The pilot steps across a thin aluminium deck to reach an aircraft's rear door, and this piece backs the inner stretch of that path. Positions are from the hull's centre and rim plane, in mm. The stretch runs from radius 785 to 1,500, where the deck's inner face is at heights 331 and 289, with a gentle outward bulge between. Two upright supports, each 20 thick, stand 35 to 55 either side of the path's middle. Duct mouths of radius 675, including their rounded lips, are centred 1,268.7 out and 732.5 to each side. A 150 kg person may put 1,470 N on a 50 mm square heel. Twenty are needed a year.

The deck skin needs continuous backing, so I use rigid closed-cell foam bonded beneath it. A router surfaces the top to the deck's curve and cuts the outline in the same slab. The underside stays flat, which lets it sit directly on both supports.

It is 18 mm thick at the ends on the centre line and about 28 mm near the middle, where the deck bulges. A heel gives 1,470 / 2,500 = 0.59 MPa before the skin spreads it, so a structural grade is needed.

The plank starts 400 mm wide by the door. Arcs of radius 677 mm keep it 2 mm clear of the duct lips and narrow it to 111 mm at the waist. That still covers both supports, whose outer faces are 110 mm apart, but it is a narrow place to step.

The part in FreeCAD (millimetres):

```python
"""Inner walkway plank. Flat below, and shaped to the deck above.
The origin is the middle of the underside's inner end, at radius 785 and 313 above the rim plane.
x runs outward along the underside, which slopes down 3.3 degrees in the aircraft; z points up, square to it."""

import math
import FreeCAD as App
import Part
from FreeCAD import Vector

SECTORS = 6
STEP = 360 / SECTORS
HULL_R = 2250
FLAT_R = 780  # deck and belly are flat inside this circle
SHELL_IN_R = 690
SKIN = 0.8
BOND = 0.1
DUCT_AT = 1465
DUCT_R = 620

DECK_DEPTH = 332  # from the rim line
DECK_LIP = 55  # radius of the duct lips
DECK_ARCS = ((95, 52), (520, 74), (3400, 83.5))  # from the rim inward (radius, slope of the normal at the end)
FOAM_H = 60
WALK_W = 400
WALK_T = 18
WALK_STATIONS, WALK_MARGIN = (785, 1500), 2  # ends of the plank; its distance from the duct lips


def sin(angle):
    return math.sin(math.radians(angle))


def cos(angle):
    return math.cos(math.radians(angle))


def polar(radius, angle):
    return Vector(radius * cos(angle), 0, radius * sin(angle))


def hull_line(inset):
    """The arcs of the deck's section from the rim to the flat, inset from the outside: (centre, radius, start, end)."""
    starts = [0, *(end for _, end in DECK_ARCS)]
    run = sum(r * (cos(b) - cos(a)) for (r, b), a in zip(DECK_ARCS, starts))
    crown = (HULL_R + run - FLAT_R) / cos(starts[-1])
    arcs = [*DECK_ARCS, (crown, 90)]
    rise = sum(r * (sin(b) - sin(a)) for (r, b), a in zip(arcs, starts))
    point = Vector(HULL_R - inset, 0, DECK_DEPTH - rise)
    line = []
    for (radius, end), start in zip(arcs, starts):
        centre = point - polar(radius - inset, start)
        line.append((centre, radius - inset, start, end))
        point = centre + polar(radius - inset, end)
    return line


def hull_height(line, x):
    """Height of the section at a radius."""
    for centre, radius, start, end in line:
        if centre.x + radius * cos(end) <= x:
            return centre.z + math.sqrt(radius ** 2 - (x - centre.x) ** 2)


def hull_section(line, inner):
    edges = [Part.Arc(*[centre + polar(radius, a) for a in (start, (start + end) / 2, end)]).toShape()
             for centre, radius, start, end in line]
    centre, radius, start, end = line[0]
    rim = centre + polar(radius, start)
    centre, radius, start, end = line[-1]
    top = centre + polar(radius, end)
    sides = Part.makePolygon([top, Vector(inner, 0, top.z), Vector(inner, 0, 0), Vector(rim.x, 0, 0), rim])
    return Part.Face(Part.Wire(edges + sides.Edges))


deck_line = hull_line(SKIN + BOND)
start, end = [Vector(x, 0, hull_height(deck_line, x) - WALK_T) for x in WALK_STATIONS]
frame = App.Placement(start, App.Rotation(Vector(1, 0, 0), end - start))

plank = Part.makeBox((end - start).Length, WALK_W, FOAM_H, Vector(0, -WALK_W / 2, 0))
for side in (-1, 1):
    duct = Vector(DUCT_AT * cos(STEP / 2) - WALK_STATIONS[0], side * DUCT_AT * sin(STEP / 2), 0)
    plank = plank.cut(Part.makeCylinder(DUCT_R + DECK_LIP + WALK_MARGIN, FOAM_H, duct))

section = hull_section(deck_line, SHELL_IN_R).rotated(Vector(), Vector(0, 0, 1), -STEP / 2)
deck = section.revolve(Vector(), Vector(0, 0, 1), STEP)
plank = plank.common(deck.transformed(frame.inverse().toMatrix()))

result = plank
Part.show(result)
```
